- Links two gears, one above and one below a peeler's turntable, to drive its knife.
- Runs in a fixed bronze sleeve, bored 8 mm and 40.5 mm long. Datum: the sleeve's upper end.
- The upper gear is 5.5 mm long over its hub, the lower one 11.5 mm. Both are bored to suit and bear on the sleeve's ends, with about 0.3 mm of end play between them.
- The gears go on from opposite ends, the lower one after the shaft is in place, and must not slip.
- Torque up to 0.39 N m, at four turns per turn of the handle.
- Fruit juice gets into the sleeve; oil is added by hand.
- 4,000 a year.

Juice finds its way into the sleeve, and a rusted shaft would seize there, so this is stainless 303, which also turns easily.

The journal is 7.9 mm in diameter, 0.1 mm under the bore, and ground. It is 40.8 mm long against the 40.5 mm sleeve, so the end play is set by the shaft itself: each gear is pressed up to a shoulder and can't pinch the sleeve.

Both seats step down to 7 mm and are as long as their gears, 5.5 and 11.5 mm. They are knurled to carry the torque, so neither gear needs a key or a pin. Stress is no issue: 16 × 390 / (π × 7³) = 6 MPa in torsion. The sleeve and the shoulders decide the diameter. Chamfers of 0.4 mm lead the gears on.

The part in CadQuery (millimetres):

```python
"""Centre shaft, upright, with its lower end at z = 0. The sleeve's upper end is at z = 52.3, level with the upper shoulder."""

import cadquery as cq

PLAY = 0.1
TIGHT = 0.012  # on a seat in a reamed bore; its knurl stands about 0.1 higher and bites in
FLOAT = 0.3  # at a thrust face, before it is coated
EDGE = 0.4  # chamfer on turned pieces
LOWER_PINION = dict(module=2.5, teeth=11, face=6.5, bore=7, shift=0.2)
CENTRE_GEAR = dict(module=2, teeth=22, face=4, bore=7, backlash=0.2)
LOWER_BOSS = (16, 5)
CENTRE_BOSS = (16, 1.5)
CENTRE_D = 8
BEAM_Z = 13.5
SLEEVE_TOP = 52.5  # like BEAM_Z, a height in the whole peeler, whose zero lies 0.2 below the shaft's lower end
SLEEVE_NOSE = 1.5
LOWER_PINION_Z = BEAM_Z - SLEEVE_NOSE - FLOAT - LOWER_PINION["face"]
CENTRE_SHAFT = [
    (LOWER_PINION["bore"] + TIGHT, LOWER_PINION["face"] + LOWER_BOSS[1]),
    (CENTRE_D - PLAY, SLEEVE_TOP - LOWER_PINION_Z - LOWER_PINION["face"]),
    (CENTRE_GEAR["bore"] + TIGHT, CENTRE_GEAR["face"] + CENTRE_BOSS[1]),
]
(lower_d, lower_length), (middle_d, middle_length), (upper_d, upper_length) = CENTRE_SHAFT

piece = (
    cq.Workplane("XY")
    .circle(lower_d / 2)
    .extrude(lower_length)
    .faces(">Z")
    .workplane()
    .circle(middle_d / 2)
    .extrude(middle_length)
    .faces(">Z")
    .workplane()
    .circle(upper_d / 2)
    .extrude(upper_length)
)

result = piece.faces("<Z or >Z").edges().chamfer(EDGE)
```
